- Central shaft of a small planetary gearbox. It takes torque from a disc at one end and drives three planets at the other.
- Along its axis, from the disc's outer face: the disc from 0 to 1.5 mm, a friction drum from 1.5 to 9.2 mm, a gap of 0.1 mm, and the planets from 9.3 to 11.8 mm.
- Disc and drum must turn with it. Their bores can be cut to suit, up to 6 mm.
- The planets have 18 teeth of module 0.4, a pressure angle of 20 degrees, and stand at 6 mm radius.
- A bronze pin of 2 mm runs through the middle and keeps it centred.
- Torque up to 0.1 N m, speed up to 1,560 rpm, greased.
- Quantity: 1,500 a year.

Planets of 18 teeth at 6 mm radius call for a sun of 12 teeth, which is 5.6 mm over its tips. That leaves no room for a shouldered shaft with keys. So I let the same teeth run over the full 11.8 mm. At one end they mesh with the planets, and along the rest they are the spline on which disc and drum are pressed. The blank can then be hobbed in one pass, with no runout to allow for.

A bore of 2.05 mm runs on the 2 mm pin. Between bore and tooth roots 0.87 mm of wall remains. At 0.1 N m the shear there is only about 10 MPa, so strength isn't the issue. I choose 42CrMo4 for the wear of the teeth and for the pressing-on of the drum, which a softer metal might not survive.

The model, in build123d:

```python
"""Long sun."""

import math
from build123d import *

def polar(radius, angle, centre=(0, 0)):
    return centre[0] + radius * math.cos(math.radians(angle)), centre[1] + radius * math.sin(math.radians(angle))


MODULE = 0.4
SUN_Z = 12
BACKLASH = 0.04
GEAR_W = 2.5
DISC_T = 1.5
CARRIER_T = 5.7
SHIFT_DISC_T = 7.7
GAP = 0.1
PLANET_BORE = 2.05
MOTOR_Z = 85.2
FLANGE_T = 3.5
STAGE_1_Z = MOTOR_Z + FLANGE_T + GAP
CARRIER_Z = STAGE_1_Z + GEAR_W + GAP
LOCK_DISC_Z = CARRIER_Z + CARRIER_T + GAP
SHIFT_DISC_Z = LOCK_DISC_Z + DISC_T
STAGE_2_Z = SHIFT_DISC_Z + SHIFT_DISC_T + GAP
LONG_SUN_L = STAGE_2_Z + GEAR_W - LOCK_DISC_Z


def flank(module, teeth, shift, backlash, radius):
    """Half the angle of an involute tooth at that radius."""
    pressure, pitch = math.radians(20), module * teeth / 2
    roll = math.acos(min(pitch * math.cos(pressure) / radius, 1))
    half = (module * (math.pi / 2 + 2 * shift * math.tan(pressure)) - backlash) / 2 / pitch
    return math.degrees(half + math.tan(pressure) - pressure - math.tan(roll) + roll)


def gear(module, teeth, shift=0.0, backlash=BACKLASH, above=1.0, below=1.25, turn=0.0):
    """A spur gear's outline, with a tooth on x."""
    tip, root = (module * (teeth / 2 + shift + depth) for depth in (above, -below))
    foot = max(root, module * teeth / 2 * math.cos(math.radians(20)))
    side = [(r, flank(module, teeth, shift, backlash, r)) for r in (foot, foot + (tip - foot) * 0.4, tip)]
    edges = []
    for k in range(teeth):
        a, step = turn + 360 * k / teeth, 360 / teeth
        rise, fall = [polar(r, a - half) for r, half in side], [polar(r, a + half) for r, half in side[::-1]]
        gap = [polar(root, a + side[0][1]), polar(root, a + step / 2), polar(root, a + step - side[0][1])]
        edges += [Edge.make_three_point_arc(*arc) for arc in (rise, (rise[2], polar(tip, a), fall[0]), fall, gap)]
        if foot > root:
            edges += [Edge.make_line(polar(root, a - side[0][1]), rise[0]), Edge.make_line(fall[2], gap[0])]
    return Face(Wire(edges))


teeth = SUN_Z
width = LONG_SUN_L
bore = PLANET_BORE

with BuildPart() as part:
    extrude(gear(MODULE, teeth), width, dir=(0, 0, 1))
    Hole(bore / 2)

result = part.part
```
